A permanent pivot pin joins three pieces of a cabinet strut: an eye 3 mm thick with a hole that narrows to 6 mm, a collar 7.85 mm high and a plate 1.5 mm thick, both with 4.5 mm holes. Collar and plate must be clamped tight while the eye turns freely, with 0.1 to 0.3 mm of play each way. The eye pushes sideways with up to 223 N. Behind the plate, 3 mm are free before the wood; in front, the pin may stand up to 4 mm above the eye, where it is seen. 20,000 swings, greased, in a kitchen; 500,000 a year.

One shoulder rivet can clamp two pieces and leave the third free. Its shoulder is 5.7 mm across and 3.4 mm long, 0.4 mm more than the eye is thick, and it bears on the collar. The clamping force passes through the shoulder and not the eye. The tail must be riveted orbitally, since a straight press hard enough to form it could swell the soft shoulder and take the eye's play.

Below the shoulder, a 4.3 mm neck runs 9.35 mm through collar and plate. The tail is then formed to 7 mm across and 1.6 mm high, which leaves 1.4 mm to the wood. The load acts 1.65 mm above the collar, so bending at the neck is 223 × 1.65 / 7.8 mm³ = 47 MPa.

A 10 mm head, 2.2 mm high, retains the eye and has a 0.5 mm rounded edge; a radius of 0.1 mm at most joins it to the shoulder. The eye has 0.15 mm of room round the shoulder, and side load closes it on one side, so the eye's edge meets the radius 0.1 mm short of the head. A 0.2 mm radius on a 3.3 mm shoulder would leave 0.1 mm of end play, or 0.05 mm each way, where 0.1 mm is needed. The smaller radius and the 3.4 mm shoulder leave 0.3 mm under side load, or 0.15 mm each way, so shoulder and eye may together be 0.1 mm out. C10C wire is soft enough both to head cold and to rivet. The steps shrink away from the head, so the blank leaves its die. It is plated bright before setting.

CAD program (CadQuery, mm):

```python
"""Plate stud."""

import cadquery as cq

axis_z = 14
eye_t = 3
pivot_d = 5.7
end_play = 0.3
rivet_d = 4.3
tail_d = 7
tail_h = 1.6
neck_r = 0.1  # at most: the side-loaded eye stops this far short of the head
stud_head_d, stud_head_h, edge_r = 10, 2.2, 0.5
sheet = 1.5
boss_h = 3
pivot_len = eye_t + end_play + neck_r
collar_z = boss_h + sheet
collar_h = axis_z - (eye_t + end_play) / 2 - collar_z
head_d = stud_head_d
head_h = stud_head_h
head_r = edge_r
grip = collar_h + sheet

end = -pivot_len - grip
rivet = (
    cq.Workplane("XY")
    .circle(head_d / 2)
    .extrude(head_h)
    .union(cq.Workplane("XY").circle(pivot_d / 2).extrude(-pivot_len))
)
rivet = (
    rivet.edges("%CIRCLE")
    .filter(lambda e: abs(e.Center().z) < 0.1 and e.radius() < head_d / 2 - 0.1)
    .fillet(neck_r)
)
rivet = (
    rivet.union(cq.Workplane("XY").circle(rivet_d / 2).extrude(end))
    .union(cq.Workplane("XY", origin=(0, 0, end)).circle(tail_d / 2).extrude(-tail_h))
)
rivet = rivet.faces(">Z").edges().fillet(head_r)
rivet = rivet.faces("<Z").edges().fillet(tail_h / 2)

result = rivet
```
